Hand crank for a small yarn winder, 100,000 a year. Let x run along its axis, outward, with x = 0 in the middle of the housing.

It turns in two plain plastic bearings, 6.2 mm wide, at x = 4.6 to 7.6 and 58.5 to 62; the housing ends at x = 62.7. Inside, a plastic gear with a 6.05 mm bore sits on it from x = -12.1 to 4.4 and is held by a 2.5 mm cross pin at x = -0.6. The gear takes 0.2 N m from the yarn, plus friction.

The hand turns a loose plastic grip that starts at x = 79. The grip has a 6.2 mm bore, 15 mm deep, then a 2 mm web with a 4.5 mm hole, which a lock nut 5 mm high must retain without gripping. Hand force should stay under 10 N at up to 120 turns a minute.

One length of 6 mm low-carbon steel rod does the whole job: cut, reduced at one end, drilled, bent and zinc-plated.

A 50 mm radius turns 0.2 N m into 4 N at the hand, which leaves 6 N for friction. At the full 10 N, the rod at the outer bearing sees about 10 × 31 mm / 21.2 mm³ = 15 MPa of bending, so the diameter comes from the bearings and not from strength.

Both bends have a centre-line radius of 6 mm, one diameter. The first starts about 2 mm outside the housing. The second ends just before the grip, so the grip's whole bore runs on straight rod.

The rod stops 0.2 mm short of the grip's web, and from that shoulder an M4 stud runs on for 10 mm. The lock nut grips the thread and leaves the web free to turn between it and the shoulder. The 2.5 mm cross hole lies far from the bends, which therefore don't distort it.

CAD program (CadQuery, mm):

```python
"""Crank. About its own axis, with the arm upward."""

from math import cos, radians, sin, tan
import cadquery as cq

ROD = 6  # the rod's diameter
END_PLAY = 0.2
POST_X = -18
DRIVE_MODULE = 1.25
Z_ROTOR = 12
ROTOR_SHIFT = 0.3
CROWN_NOSE_L = 3.5
CROWN_X = POST_X + DRIVE_MODULE * (Z_ROTOR / 2 + ROTOR_SHIFT + 1.25)  # the roots of its teeth
PIN_D = 2.5
PIN_AT = 8
CRANK_END_X, CRANK_KNEE_X, CRANK_R, CRANK_BEND, CRANK_BEND_R = CROWN_X - CROWN_NOSE_L + 1, 70.5, 50, 87, 6
GRIP_X = 79
SLEEVE_L = 15
STUD_D = 4
STUD_L = 10
CRANK_SHOULDER_X = GRIP_X + SLEEVE_L - END_PLAY

elbow_x = CRANK_KNEE_X + CRANK_R / tan(radians(CRANK_BEND))
setback = CRANK_BEND_R * tan(radians(CRANK_BEND / 2))  # from each corner to the ends of its bend
dx, dz = setback * cos(radians(CRANK_BEND)), setback * sin(radians(CRANK_BEND))

path = (
    cq.Workplane("XZ")
    .moveTo(CRANK_END_X, 0)
    .lineTo(CRANK_KNEE_X - setback, 0)
    .tangentArcPoint((CRANK_KNEE_X + dx, dz), relative=False)
    .lineTo(elbow_x - dx, CRANK_R - dz)
    .tangentArcPoint((elbow_x + setback, CRANK_R), relative=False)
    .lineTo(CRANK_SHOULDER_X, CRANK_R)
)
crank = cq.Workplane("YZ", origin=(CRANK_END_X, 0, 0)).circle(ROD / 2).sweep(path)

# threaded M4
stud = cq.Workplane("YZ", origin=(CRANK_SHOULDER_X, 0, CRANK_R)).circle(STUD_D / 2).extrude(STUD_L)
pin_hole = cq.Workplane("XZ", origin=(CROWN_X + PIN_AT, 0, 0)).circle(PIN_D / 2).extrude(ROD, both=True)

result = crank.union(stud).cut(pin_hole)
```
